Outer shell of a robot mower's cutting deck, also its collision feeler; 1,500 a year, sun and hosing. Datum: centreline x, drive axle y, ground z; places are x/y/z.

- Rubber mounts, 25 mm, M8: ±320/345/240, ±310/790/240. After 25 mm travel it stops on a tube, front face y 820, top z 200.
- Magnets 10 x 4, facing down: ±250/790/228.
- Blades sweep x ±340. Skirt at least 55 above ground.
- Clear: electronics to z 260; caster stems ±388/790, to z 239; coupling x ±192, y to 345, above z 168; actuator x ±34, y to 500.
- Handles, tops z 243: screws ±452/518, ±416/284; legs 30 high, y 497–545 and 267–302; 360 N up each.
- Cover screws: ±235/305/301, ±225/665/268, ±375/650/283, ±200/856/241.
- Front bumper screws x ±130, ±400, z 103; sensors 18 mm, x ±110, ±360, z 131.
- Cables 0/585, 24 mm; M12 knob y 420, z 255, right.

A large outdoor cover with this many seats is best moulded in one piece. ASA keeps its surface in the sun; 4 mm of wall makes it stiff enough to pass a knock on to the mounts.

- The sides stand at x ±515, 175 mm outside the blades, and the skirt ends 61 to 76 mm above the ground, with a 6 mm step up to 67 mm at the rear.
- Deep wells bring flat seats down to the four mounts.
- Six ribs inside the nose begin at y 845, so they land on the tube after about 25 mm.
- The handles' tops bear against the underside of two wells at each side. A lift therefore presses on the shell, and the screws only hold the grip against tilting.
- A hollow behind each handle makes room for the hand.
- The actuator's opening runs 25 mm further forward than the actuator needs, for the shell's travel.

Slides form the handle windows and the bumper's holes. The cable hole is drilled where the sprue stood, and the knob's hole is drilled too.

CAD program (FreeCAD, mm):

```python
"""Deck shell."""

import math

import FreeCAD as App
import Part
from FreeCAD import Vector

DECK_CAGE = (
    (((330, 205, 54), (340, 199, 54), (424, 199, 54), (516, 292, 54), (515, 560, 54), (504, 795, 54), (503, 822, 54), (488, 898, 54)),
     ((330, 206, 85), (340, 200, 85), (423, 200, 85), (515, 293, 85), (514, 560, 85), (503, 795, 85), (502, 822, 85), (487, 897.4, 85)),
     ((330, 206.2, 92), (340, 206, 92), (420, 206, 92), (513, 297, 92), (513, 560, 92), (502, 795, 92), (501, 822, 92), (486, 897.3, 92)),
     ((330, 207, 116), (340, 207, 116), (419, 207, 115), (511, 298, 112), (509, 560, 111), (500, 795, 115), (500, 822, 115), (485, 897, 116)),
     ((330, 218, 135), (340, 218, 135), (413, 218, 135), (500, 303, 132), (499, 560, 128), (492, 795, 126), (497, 822, 158), (482, 895, 164)),
     ((330, 226, 228), (340, 226, 228), (408, 226, 224), (492, 307, 214), (489, 560, 204), (485, 795, 186), (484, 822, 182), (474, 887, 180)),
     ((250, 253, 300), (325, 255, 308), (398, 257, 320), (462, 318, 320), (467, 560, 288), (466, 790, 263), (465, 815, 260), (459, 868, 256)),
     ((245, 267, 313), (312, 268, 327), (388, 268, 348), (443, 324, 357), (433, 560, 321), (430, 780, 275), (428, 803, 272), (426, 840, 267)),
     ((225, 300, 314), (290, 305, 325), (360, 305, 346), (395, 345, 354), (385, 560, 322), (385, 765, 281), (384, 785, 278), (382, 812, 275)),
     ((170, 340, 308), (190, 340, 308), (215, 340, 308), (235, 380, 305), (235, 560, 291.5), (235, 720, 279.5), (235, 740, 278), (230, 780, 275))),
    (0, 0, 80, 110, 110, 0, 0, 36), (0, 0, 0, 4, 6, 10, 8, 14, 18, 0))
SHELL_WALL = 4
BOND = 0.1
DRAFT = 1.5
ROOT_ROUND = 1
DECK_SEAM = ((150, 266), (255, 266), (279, 301), (465, 291), (575, 238), (734, 223), (950, 211))
SKIRT_EDGE = ((150, 61), (430, 61), (600, 64), (950, 78))
SKIRT_STEP = (328, 67)  # the skirt ends higher between the wheels: half width, height
SCOOP = ((492, 582), (473, 455), (472, 380), (447, 296), (560, 335), (560, 560))
SCOOP_FLOOR, SCOOP_ROUND = 163, (0, 200, 150, 8, 0, 0)
HANDLE = ((540, 500), (497, 582), (491, 578), (491, 545), (436, 545), (436, 497), (500, 497), (515, 484), (515, 372), (503, 322), (484, 302), (398, 302), (398, 267), (458, 267), (524, 294), (540, 372))
HANDLE_Z, HANDLE_POSTS = (213, 243), ((452, 518), (416, 284))
NOSE_SCREWS = (130, 400)
NOSE_SCREW_Z = 103
DOME, DOME_ROUND, DOME_TOP, DOME_BROW = ((432, 545), (432, 840)), 24, 267, (805, 257)  # raised over the driver box and the casters
BUMP_RIBS, BUMP_TRAVEL = (225, 280, 345), 25  # the shell yields so far before these ribs land on the frame
NOTCH, NOTCH_FLOOR = ((192, 150), (192, 345)), 168  # room for the coupling
TOWER_HALF, TOWER_END = 34, 500  # window for the height actuator
RELEASE_AT, RELEASE_D = (420, 255), 12  # the latch's knob, over the right handle
COVER_POSTS = ((235, 305, 301), (225, 665, 268), (375, 650, 283), (200, 856, 241))
SONAR_X = (110, 360)
SONAR_Z = 131
SONAR_D = 18
BIG = (4.8, 3.8, 9.5, 5.4)
FRAME_TOP = 200
FRONT_TUBE = (790, 60, 420)
REAR_TUBE = (345, 30, 345)
SHELL_MOUNTS, MOUNT_D, MOUNT_H = ((320, REAR_TUBE[0]), (310, FRONT_TUBE[0])), 25, 40  # about 4 N/mm each in shear
BUMP_SENSOR = (250, FRONT_TUBE[0])
MAGNET_Z = 228
MAGNET_D = 10
MAGNET_H = 4
SHELL_CABLE_HOLE, SHELL_CABLE_D, NOSE_WALL = (0, 585), 24, 897.2

XY = App.Rotation()
YZ = App.Rotation(0.5, 0.5, 0.5, 0.5)  # x turns to y, y to z and z to x


def tan(degrees):
    return math.tan(math.radians(degrees))


def pairs(xs):
    """Places along x, and their mirror images."""
    return [*xs, *(-x for x in reversed(xs))]


def both(half):
    """A whole outline from its right half."""
    return [*half, *((-p[0], *p[1:]) for p in reversed(half) if p[0])]


def single(shape):
    """The solid in a shape, or a compound if it holds several."""
    solids = shape.Solids
    return solids[0] if len(solids) == 1 else Part.makeCompound(solids)


def tidy(shape):
    """A shape whose split faces and edges are joined again."""
    unify = Part.ShapeUpgrade.UnifySameDomain(shape, True, True, True)
    unify.build()
    return single(unify.shape())


def fused(shape, *others):
    return tidy(shape.fuse([solid for other in others for solid in other.Solids]))


def less(shape, *others):
    return tidy(shape.cut([solid for other in others for solid in other.Solids]))


def shared(shape, other):
    return tidy(shape.common(other))


def filleted(shape, radius, edges):
    return single(shape.makeFillet(radius, edges))


def blended(lines, sizes):
    """Polylines with each corner rounded over its size: their control points, and the indices of each straight or curved span."""
    count = len(sizes)
    sides = [sum((line[(k + 1) % count] - line[k]).Length for line in lines) / len(lines) for k in range(count)]
    net, spans = [[] for _ in lines], []
    for k, size in enumerate(sizes):
        start = len(net[0])
        for line, row in zip(lines, net):
            toward = lambda j, side: line[k] + (line[j % count] - line[k]) * min(size / sides[side], 0.8 if not sizes[j % count] else 0.46)
            row += [toward(k - 1, k - 1), line[k], toward(k + 1, k)] if size else [line[k]]
        spans += [[start, start + 1, start + 2]] * bool(size) + [[len(net[0]) - 1, len(net[0])]]
    spans[-1][1] = 0
    return net, spans


def cage_net(cage, inset=0):
    """The control net of a cage's smooth surface, set in by inset, and its spans round and up."""
    rings, corners, creases = cage
    rows, around = blended([[Vector(*p) for p in both(ring)] for ring in rings], [*corners, *corners[::-1]])
    columns, upward = blended(list(zip(*rows)), creases)
    rows, net = list(zip(*columns)), []
    for j, row in enumerate(rows):
        net.append([])
        for i, p in enumerate(row):
            ups = [rows[k + 1][i] - rows[k][i] for k in (j - 1, j) if 0 <= k < len(rows) - 1]
            normals = [way.cross(up).normalize() for way in (p - row[i - 1], row[(i + 1) % len(row)] - p) for up in ups]
            mean = sum(normals, Vector()).normalize()
            net[-1].append(p - mean * (inset * len(normals) / sum(mean.dot(n) for n in normals)))
    for k in (0, -1):  # both end rings stay flat, and sink by the inset
        (_, y0, z0), (_, y1, z1) = rings[k][0], rings[k][-1]
        normal = Vector(0, (z0 - z1) / (y1 - y0), 1)
        for i, p in enumerate(net[k]):
            way = net[1][i] - p if k == 0 else Vector(0, 0, 1)
            net[k][i] = p + way * ((Vector(0, y0, z0 - inset) - p).dot(normal) / way.dot(normal))
    return net, around, upward[:-1]


def bezier_face(poles):
    surface = Part.BezierSurface()
    surface.increase(len(poles) - 1, len(poles[0]) - 1)
    for u, row in enumerate(poles, 1):
        for v, p in enumerate(row, 1):
            surface.setPole(u, v, p)
    return surface.toShape()


def bezier_edge(poles):
    curve = Part.BezierCurve()
    curve.setPoles(poles)
    return curve.toShape()


def skin(cage, inset=0):
    """The solid that a cage encloses; with inset, the room inside a wall of that thickness."""
    net, around, upward = cage_net(cage, inset)
    faces = [bezier_face([[net[j][i] for i in span] for j in rise]) for rise in upward for span in around]
    ends = [Part.Face(Part.Wire([bezier_edge([row[i] for i in span]) for span in around])) for row in (net[0], net[-1])]
    sewn = Part.makeCompound(faces + ends)
    sewn.sewShape()
    return Part.Solid(sewn.Shells[0])


def outline(points, radii=0, level=0, on=XY):
    """A flat wire from its corners, with one radius for all or one for each."""
    radii = radii if isinstance(radii, (list, tuple)) else [radii] * len(points)
    spots, arcs, ends = [on.multVec(Vector(p[0], p[1], level)) for p in points], [], []
    for k, (p, r) in enumerate(zip(spots, radii)):
        a, b = (spots[k - 1] - p).normalize(), (spots[(k + 1) % len(spots)] - p).normalize()
        half = a.getAngle(b) / 2
        ends.append((p + a * (r / math.tan(half)), p + b * (r / math.tan(half))))
        arcs.append([Part.Arc(ends[-1][0], p + (a + b).normalize() * (r / math.sin(half) - r), ends[-1][1]).toShape()] if r else [])
    edges = []
    for k, arc in enumerate(arcs):
        edges += [*arc, Part.LineSegment(ends[k][1], ends[(k + 1) % len(ends)][0]).toShape()]
    return Part.Wire(edges)


def sense(points):
    """1 if the corners run anticlockwise, else -1."""
    return math.copysign(1, sum(p[0] * q[1] - p[1] * q[0] for p, q in zip(points, [*points[1:], points[0]])))


def grown(points, by):
    """The corners of an outline, moved out by so much."""
    turn = sense(points)
    spots, out = [Vector(*p) for p in points], []
    for k, p in enumerate(spots):
        a, b = (Vector(d.y, -d.x, 0).normalize() * turn for d in (p - spots[k - 1], spots[(k + 1) % len(spots)] - p))
        out.append(tuple(p + (a + b) * (by / (1 + a.dot(b))))[:2])
    return out


def drafted(points, radii, base, end, draft, grow=0, on=XY):
    """An outline with round corners at the level base, grown by grow and drawn to the level end, narrowing by draft."""
    radii = radii if isinstance(radii, (list, tuple)) else [radii] * len(points)
    turns = [(Vector(*p) - Vector(*points[k - 1])).cross(Vector(*points[(k + 1) % len(points)]) - Vector(*p)).z * sense(points) for k, p in enumerate(points)]
    wires = [outline(grown(points, by), [r and max(r + math.copysign(1, t) * by, 0.5) for r, t in zip(radii, turns)], level, on)
             for level, by in ((base, grow), (end, grow - abs(end - base) * tan(draft)))]
    return Part.makeLoft(wires, True, True) if draft else Part.Face(wires[0]).extrude(on.multVec(Vector(0, 0, end - base)))


def oblong(x0, x1, y0, y1):
    return [(x0, y0), (x1, y0), (x1, y1), (x0, y1)]


def block(x0, x1, y0, y1, z0, z1):
    return Part.makeBox(x1 - x0, y1 - y0, z1 - z0, Vector(x0, y0, z0))


def across(points, radii=0, half=700):
    """A side outline (y, z) drawn across the whole machine."""
    return Part.Face(outline(points, radii, -half, YZ)).extrude(Vector(2 * half, 0, 0))


def below(line, lift=0, radii=(), floor=-50):
    """All that lies under a side line (y, z), lifted square to itself; radii round its first corners."""
    return across(grown([*line, (line[-1][0], floor), (line[0][0], floor)], lift), (0, *radii, *[0] * (len(line) + 1 - len(radii))))


def middle(edge):
    """The point halfway along an edge."""
    return edge.valueAt(edge.getParameterByLength(edge.Length / 2))


def heading(edge):
    """The way an edge runs at its middle."""
    way = edge.tangentAt(edge.getParameterByLength(edge.Length / 2))
    return way * (-1 if edge.Orientation == "Reversed" else 1)


def sharp_edges(shape, hollow=True, least=50):
    """The edges at which a shape's faces turn by more than so many degrees: those in its hollow corners, or those on its ridges."""
    sides, found = {}, []
    for face in shape.Faces:
        for edge in face.Edges:
            if not edge.Degenerated:
                sides.setdefault(tuple(middle(edge)), (edge, []))[1].append(face)
    for at, (edge, faces) in sides.items():
        if len(faces) < 2:
            continue
        a, b = (face.normalAt(*face.Surface.parameter(Vector(*at))) for face in (faces[0], faces[-1]))
        if math.degrees(a.getAngle(b)) > least and (a.cross(b).dot(heading(edge)) < 0) == hollow:
            found.append(edge)
    return found


def at_level(edges, level):
    """Those of the edges that lie wholly at the level."""
    return [e for e in edges if not e.Degenerated
            and all(abs(p.z - level) < 0.01 for p in (e.valueAt(e.FirstParameter), middle(e), e.valueAt(e.LastParameter)))]


def higher(edges, level):
    return [e for e in edges if middle(e).z >= level]


def along_y(edges, y0, y1):
    """Those of the edges whose middles lie from y0 to y1."""
    return [e for e in edges if y0 <= middle(e).y <= y1]


def round_about(edges, spots, reach):
    """Those of the edges that lie within reach of one of the places in plan."""
    return [e for e in edges if any(math.dist(tuple(middle(e))[:2], spot[:2]) < reach for spot in spots)]


def rounded(solid, radius, level):
    """A solid with the edges of its face at a level rounded."""
    return filleted(solid, radius, at_level(solid.Edges, level))


def ridge_round(wall, inset=0):
    """Where a wall turns, it is rounded with half its thickness inside and a wall more outside: the radius at a depth under a ridge."""
    return 1.5 * wall - inset


def hollow_round(wall, inset=0):
    """And the radius at a depth under a hollow corner."""
    return 0.5 * wall + inset


UP, DOWN, BACK = Vector(0, 0, 1), Vector(0, 0, -1), Vector(0, -1, 0)


def pin(at, d, length, way=UP, draft=0.5):
    """A round post or core pin from at along way, which narrows by draft."""
    return Part.makeCone(d / 2, d / 2 - length * tan(draft), length, Vector(*at), way) if draft else Part.makeCylinder(d / 2, length, Vector(*at), way)


def well(spot, top, wall, inset=0, seat=10):
    """A screw's well from its flat seat at spot up to top; with inset, the wall round it."""
    (x, y, z), radius = spot, hollow_round(wall, inset)
    return rounded(pin((x, y, z - inset), seat + 2 * radius, top - z + inset, draft=-DRAFT), radius, z - inset)


def on_line(line, y):
    """The height of a side line at y."""
    (y0, z0), (y1, z1) = next(pair for pair in zip(line, line[1:]) if y <= pair[1][0])
    return z0 + (z1 - z0) * (y - y0) / (y1 - y0)


def scoop(inset=0):
    """The hollow behind the right handle; with inset, the wall round it, and the rounds where that meets the inside of the shell."""
    floor, hollow, ridge, rear = SCOOP_FLOOR - inset, hollow_round(SHELL_WALL, inset), ridge_round(SHELL_WALL, inset), SCOOP[3][1]
    room = rounded(drafted(SCOOP, SCOOP_ROUND, floor, 320, -1, inset), hollow, floor)
    if inset:
        room = fused(room, less(block(425, 600, rear - 12, DECK_SEAM[3][0] - 20, 270, 330), below(DECK_SEAM[2:4], 0.1 - inset)))
        brow = [e for e in sharp_edges(room) if 280 <= middle(e).z <= 300]
        room = filleted(room, ridge, along_y(brow, rear - 12, DECK_SEAM[3][0] - 21))
        inside = skin(DECK_CAGE, inset - 0.1)
        cheek = less(shared(inside, block(420, 500, rear - 20, rear + 16, SCOOP_FLOOR + 3, 298)), drafted(SCOOP, SCOOP_ROUND, floor, 320, -1, inset - 0.1))
        corner = [e for e in along_y(sharp_edges(cheek, False), rear - 10, rear + 12) if abs(heading(e).z) > 0.7]
        room = fused(room, less(block(440, 490, rear - 10, rear + 10, SCOOP_FLOOR + 5, 297), filleted(cheek, ridge, corner)))
        ledge = shared(inside, block(400, 600, rear, SCOOP[0][1], floor - 10, floor + 0.1))
        room = fused(room, less(drafted(SCOOP, SCOOP_ROUND, floor - 4, floor + 1, 0, inset - hollow - 0.5), rounded(ledge, ridge, floor + 0.1)))
    return room


def mirrored(shape):
    """The same on the left side."""
    return shape.mirror(Vector(0, 0, 0), Vector(1, 0, 0))


def shell_form(inset=0):
    ridge, hollow = ridge_round(SHELL_WALL, inset), hollow_round(SHELL_WALL, inset)
    cups = [well((x, y, FRAME_TOP + MOUNT_H + SHELL_WALL), 320, SHELL_WALL, inset, MOUNT_D + 1) for x, y in both(SHELL_MOUNTS)]
    wells = [well((x, y, HANDLE_Z[1] + SHELL_WALL), 320, SHELL_WALL, inset * 0.999) for x, y in both(HANDLE_POSTS)]
    dome = shared(drafted(both(DOME), DOME_ROUND, 200, 280, 5, -inset),
                  below([(500, DOME_TOP), (DOME_BROW[0], DOME_TOP), (DOME[1][1], DOME_BROW[1])], -inset, [40 - inset]))
    towers = [pin((x, y, z - inset), 20 - 2 * inset, 50, DOWN, -2) for x, y, z in both(COVER_POSTS)]
    form = shared(skin(DECK_CAGE, inset), below(DECK_SEAM, -inset, (hollow, ridge + 2, ridge + 2, hollow + 2, 200)))
    if inset:  # the seam's edge stays sharp outside
        form = filleted(form, ridge, higher(sharp_edges(form, False, 30), SCOOP_FLOOR))
    form = fused(form, filleted(dome, ridge, higher(sharp_edges(dome, False), FRAME_TOP + 1)))
    form = less(filleted(form, hollow, sharp_edges(form)), *cups)
    form = filleted(form, ridge, round_about(sharp_edges(form, False), both(SHELL_MOUNTS), MOUNT_D))
    right = scoop(inset)
    return less(fused(form, *towers), right, mirrored(right), *wells)


def coupling_notch():
    plan = both([*NOTCH, (TOWER_HALF, NOTCH[1][1]), (TOWER_HALF, TOWER_END + BUMP_TRAVEL)])
    return drafted(plan, (0, 15, 10, 10, 10, 10, 15, 0), NOTCH_FLOOR, 340, -1)


def handle_windows():
    """Where the legs of the right handle pass through the shell."""
    legs = (HANDLE[5][1], HANDLE[4][1], HANDLE[4][0] + 30), (HANDLE[12][1], HANDLE[11][1], HANDLE[11][0] + 5)
    return [drafted(oblong(y0, y1, *HANDLE_Z), 1, x, 560, -0.6, 0.3, YZ) for y0, y1, x in legs]


def nose_holes():
    """For the bumper's screws and the sonars' tails."""
    holes = [(x, NOSE_SCREW_Z, BIG[3] + 0.6) for x in pairs(NOSE_SCREWS)] + [(x, SONAR_Z, SONAR_D + 4) for x in pairs(SONAR_X)]
    return [pin((x, 935, z), d, 46, BACK) for x, z, d in holes]


def skirt_openings():
    half, top = SKIRT_STEP
    return [below(SKIRT_EDGE), drafted(oblong(-half, half, 170, 230), 0, 50, top, 5)]


def release_place():
    """On the wall of the right scoop, and the way outward."""
    (x1, y1), (x0, y0), (y, z) = *SCOOP[1:3], RELEASE_AT
    at = Vector(on_line([(y0, x0), (y1, x1)], y) - (z - SCOOP_FLOOR) * tan(1), y, z)
    return at, Vector(1, (x0 - x1) / (y1 - y0), tan(1)).normalize()


def shell_moulding():
    shell = less(shell_form(), shell_form(SHELL_WALL))
    shell = less(shell, *skirt_openings(), coupling_notch())
    windows = handle_windows()
    shell = less(shell, *windows, *(mirrored(w) for w in windows), *nose_holes())
    stop = FRONT_TUBE[0] + FRONT_TUBE[1] / 2 + BUMP_TRAVEL
    core = shell_form(SHELL_WALL / 2)
    shell = fused(shell, *[shared(drafted(oblong(x - 1.1, x + 1.1, stop, NOSE_WALL), 0, FRAME_TOP - 22, DOME_TOP, -0.5), core) for x in pairs(BUMP_RIBS)])
    shell = fused(shell, *[pin((x, y, MAGNET_Z), MAGNET_D + 5, DOME_TOP - MAGNET_Z - 2, draft=-1) for x, y in both([BUMP_SENSOR])])
    roots = higher(sharp_edges(shell), FRAME_TOP - 23)
    roots = along_y(roots, stop, NOSE_WALL) + round_about(roots, both([BUMP_SENSOR, COVER_POSTS[2], HANDLE_POSTS[0]]), 13)
    shell = tidy(filleted(shell, ROOT_ROUND, roots))
    shell = less(shell, *[pin((x, y, MAGNET_Z), MAGNET_D + 2 * BOND, MAGNET_H, draft=0) for x, y in both([BUMP_SENSOR])])
    shell = less(shell, *[pin((x, y, MAGNET_Z), MAGNET_D - 3, DOME_TOP - MAGNET_Z - SHELL_WALL) for x, y in both([BUMP_SENSOR])])
    holes = [((x, y, FRAME_TOP + MOUNT_H + SHELL_WALL), 9) for x, y in both(SHELL_MOUNTS)] + [((x, y, HANDLE_Z[1] + SHELL_WALL), BIG[3]) for x, y in both(HANDLE_POSTS)]
    holes += [(p, BIG[3]) for p in both(COVER_POSTS)]
    return less(shell, *[pin((x, y, z + 1), d, SHELL_WALL + 2, DOWN, 1) for (x, y, z), d in holes])


shell = shell_moulding()
shell = less(shell, Part.makeCylinder(SHELL_CABLE_D / 2, 2 * SHELL_WALL, Vector(*SHELL_CABLE_HOLE, DOME_TOP), DOWN))
at, way = release_place()
shell = less(shell, Part.makeCylinder(RELEASE_D / 2 + 0.25, 3 * SHELL_WALL, at - way * (1.5 * SHELL_WALL), way))

result = shell
Part.show(result)
```
